Job: hold a bought tube collet in a push-in water port, and make it grip when the tube is pulled.

The port is moulded in glass-filled polypropylene. From its face it has a seat 12.6 mm in diameter and 6.5 deep, slightly flared at the mouth, then a 10.3 mm gland with a 6 x 2.5 O-ring. The tube is 6.35 mm. The collet's sleeve is 8.35 mm; its six jaws swell from that size at 2.8 deep to 9.55 at 5.2 deep. They can close by about 0.75 a side when no tube is in. The collet must snap in after your part is fixed, and be replaceable. Your part itself never comes out.

Water at 6.9 bar pushes outward on the whole gland. Each unit has two such ports, so we need 100,000 a year.

The water's push is 0.69 × π × 5.15² = 57 N, and the ring is never removed, so I weld it in ultrasonically. It is glass-filled polypropylene like the port, injection moulded with a straight pull. The upper half is 0.15 mm a side too large for the seat, as stock to melt. The lower half is a slimmer pilot that centres it first.

Inside, an 8.55 mm throat runs 2.5 deep. The jaws close 0.5 a side to snap through it, within the 0.75 they have. Below it a cone of 15 degrees widens to 10.15 mm over 3 mm. Pulling the tube draws the jaws up this cone and tightens them; pressing the collet in frees them.

The wide end leaves 1.9 mm round the tube, less than the O-ring's 2.5 cord. The ring therefore stays squeezed if pressure pushes it in after the collet.

CAD program (CadQuery, mm):

```python
"""Small retaining ring."""

from math import radians, tan
import cadquery as cq

DRAFT = 0.6
MELT = 0.15
TUBE, SEAT, SEAT_L = 6.35, 12.6, 6.5
COLLET_THROAT, COLLET_CONE, JAW_ROOM = 2.5, 3, 1.9  # the straight bore and the 15 degree cone that closes a collet; room round the tube for its open jaws


def lean(height, angle=DRAFT):
    return abs(height) * tan(radians(angle))


def weld_spigot(d, depth):
    """The outline of what is welded into a seat d across and depth deep: MELT a side too large above, a pilot below."""
    r = d / 2 + MELT
    return (r, 0), (r - lean(depth / 2), -depth / 2), (d / 2 - 0.1, -depth / 2 - 0.5), (d / 2 - 0.15, -depth)


r = TUBE / 2

result = (
    cq.Workplane("XZ")
    .polyline([
        (r + 1.15, 0),
        *weld_spigot(SEAT, SEAT_L),
        (r + JAW_ROOM, -SEAT_L),
        (r + JAW_ROOM, -COLLET_THROAT - COLLET_CONE),
        (r + 1.1, -COLLET_THROAT),
    ])
    .close()
    .revolve(360, (0, 0, 0), (0, 1, 0))
)
```
